- Padding between the wearer's left thigh and a metal leg member of an exoskeleton.
- Datum: a point midway up the member's inner face, where it stops being flat and begins to curve round the thigh.
- The curve has a 46 mm radius and turns through 72° outward. On the other side of the datum the face is flat for 64 mm.
- Seen from the front, the member is a band about 85 mm wide that climbs outward at 38°. Its edges are thin and hard.
- The pad is fixed to the metal only. At most 10 mm is free between metal and thigh.
- It bears no pack weight, just the thigh's touch as the wearer walks, thousands of times a day.
- Sweat and rain; 200 a year.

The thigh touches the member where it turns from the front to the side, so the pad is centred there. Foam 8 mm thick uses most of the 10 mm gap and leaves the rest for clothing.

The outline is an ellipse of 132 x 100 mm. It is set at 42°, close to the band's climb, so its long side follows the metal. Its 100 mm across a band of 85 mm lets the foam stand past both edges at its middle, and there the thigh meets them through foam. An ellipse has no corners that a trouser leg could peel up.

The foam is laser-cut flat and shaped over a form to a 38 mm inside radius, which puts its outer face on the metal's 46 mm. Preformed, it doesn't pull at its glue line as a flat pad bent into place would.

There are no holes: glue alone holds it, and a worn pad is cut free and replaced.

CAD program (build123d, mm):

```python
"""Left thigh liner. The origin is on its face toward the thigh, 8 mm behind the datum on the metal; x runs outward, y up, and z forward to the metal."""

from bisect import bisect
from functools import cache
from itertools import accumulate, pairwise
from math import cos, dist, pi, radians, sin
from typing import NamedTuple
from build123d import *

LINK = 27
LINK_BACK = -86.5
LINK_R, LINK_ANGLE = 46, 72  # round the side of the thigh
THIGH_LINER, THIGH_LINER_SIZE, THIGH_LINER_AT, THIGH_LINER_SLANT = 8, (66, 50), (32, 779), 42
POST_OUT = 108
KNUCKLE_R = 14
KNUCKLE_PROUD = 0.5
FAR = 900


class Arm(NamedTuple):
    run: tuple  # rows of (straight, angle, inside radius); a positive angle bends toward +z
    heading: float = 0
    start: tuple = (0, 0)
    reach: float = 400  # to each side of its middle line
    then: tuple = ()  # arms that are bent from its last straight, at a slant to it


class Sheet(NamedTuple):
    blank: Sketch
    thick: float
    arms: tuple = ()


def k_factor(radius, thick):
    return 0.38 if radius <= thick else 0.43 if radius <= 3 * thick else 0.5


def stations(run, thick=0):
    """Where each bend of a run starts and ends on the flat blank."""
    return list(accumulate(v for flat, angle, r in run for v in (flat, radians(abs(angle)) * (r + k_factor(r, thick) * thick))))


def spot(run, thick, along):
    """Where a place on the blank's middle line lies after bending, on the sheet's underside."""
    place, done, marks = Location(), 0, stations(run, thick)
    for (_, angle, radius), start, end in zip(run, marks[::2], marks[1::2]):
        if along <= start:
            break
        centre = thick + radius if angle > 0 else -radius
        turned = angle * min(1, (along - start) / (end - start))
        place, done = place * Pos(start - done, 0, centre) * Rot(0, -turned, 0) * Pos(0, 0, -centre), min(along, end)
    return place * Pos(along - done, 0, 0)


def band(start, end, reach):
    return Face(Wire.make_polygon([(start, -reach), (end, -reach), (end, reach), (start, reach)]))


def curled(face, run, thick):
    """The part of a blank that lies within one bend, as bent."""
    chords = [p for edge in face.edges() for p in pairwise(edge.positions([k / 240 for k in range(241)])) if abs(p[0].X - p[1].X) > 1e-7]
    first, last = min(q.X for p in chords for q in p), max(q.X for p in chords for q in p)

    def across(x):
        ys = [a.Y + (b.Y - a.Y) * (x - a.X) / (b.X - a.X) for a, b in chords if min(a.X, b.X) - 1e-6 <= x <= max(a.X, b.X) + 1e-6]
        return x, min(ys), max(ys)

    def corners(x, y0, y1, spare=0):
        return [(spot(run, thick, x) * Pos(0, y, z)).position for y, z in ((y0, -spare), (y1, -spare), (y1, thick + spare), (y0, thick + spare))]

    rows = [across(first + (last - first) * (1 - cos(k * pi / 32)) / 2) for k in range(33)]
    k = bisect(marks := stations(run, thick), (first + last) / 2)
    (_, angle, radius), low, high = run[k // 2], min(row[1] for row in rows), max(row[2] for row in rows)
    axis = Axis((spot(run, thick, first) * Pos(0, 0, thick + radius if angle > 0 else -radius)).position, (0, -angle, 0))
    sweep = abs(angle) * (last - first) / (marks[k] - marks[k - 1])
    if all(row[1] - low + high - row[2] < 1e-6 for row in rows):
        return Solid.revolve(Face(Wire.make_polygon(corners(first, low, high))), sweep, axis)
    sections, way = [corners(*row, 1) for row in rows], [0, *accumulate(dist(a, b) for a, b in pairwise(rows))]
    rails = [Edge.make_spline(list(points), parameters=way) for points in zip(*sections)]
    sides = [Face.make_surface_from_curves(a, b) for a, b in pairwise([*rails, rails[0]])]
    outline = Solid(Shell([*sides, *(Face(Wire.make_polygon(sections[end])) for end in (0, -1))]))
    return (Solid.revolve(Face(Wire.make_polygon(corners(first, low - 5, high + 5))).rotate(axis, -5), sweep + 10, axis) & outline).solid()


def formed(sheet):
    """The solid that a blank becomes."""
    base, solids = sheet.blank, []
    for arm in sheet.arms:
        frame = Pos(*arm.start) * Rot(0, 0, arm.heading)
        blank, marks = frame.inverse() * sheet.blank, [*stations(arm.run, sheet.thick), FAR]
        base = base - frame * band(marks[0], FAR, arm.reach)
        for k, (start, end) in enumerate(pairwise(marks)):
            zone = blank & band(start, end, arm.reach) if end - start > 1e-6 else None
            for face in zone.faces() if zone else ():
                flat = spot(arm.run, sheet.thick, start) * Pos(-start, 0, 0)
                solids.append(frame * (flat * formed(Sheet(face, sheet.thick, arm.then if end == FAR else ())) if k % 2 else curled(face, arm.run, sheet.thick)))
    first, *rest = [Solid.extrude(face, (0, 0, sheet.thick)) for face in base.faces()] + solids
    return first.fuse(*rest, tol=1e-4) if rest else first


def sheet_part(sheet):
    with BuildPart() as part:
        add(formed(sheet))
    return part.part


LINK_SIN, LINK_COS = sin(radians(LINK_ANGLE)), cos(radians(LINK_ANGLE))
LINK_FLAT = POST_OUT + (KNUCKLE_R - KNUCKLE_PROUD - LINK_R - LINK + (LINK_BACK + LINK_R) * LINK_COS) / LINK_SIN  # from the middle of the leg out to where the metal begins to curve
THIGH_LINER_RUN = ((LINK_FLAT - THIGH_LINER_AT[0], -LINK_ANGLE, LINK_R - THIGH_LINER),)


def thigh_liner_sheet():
    with BuildSketch() as blank:
        Ellipse(*THIGH_LINER_SIZE, rotation=THIGH_LINER_SLANT)
    return Sheet(blank.sketch, THIGH_LINER, (Arm(THIGH_LINER_RUN),))


@cache
def make_left_thigh_liner():
    return sheet_part(thigh_liner_sheet())


result = make_left_thigh_liner()
```
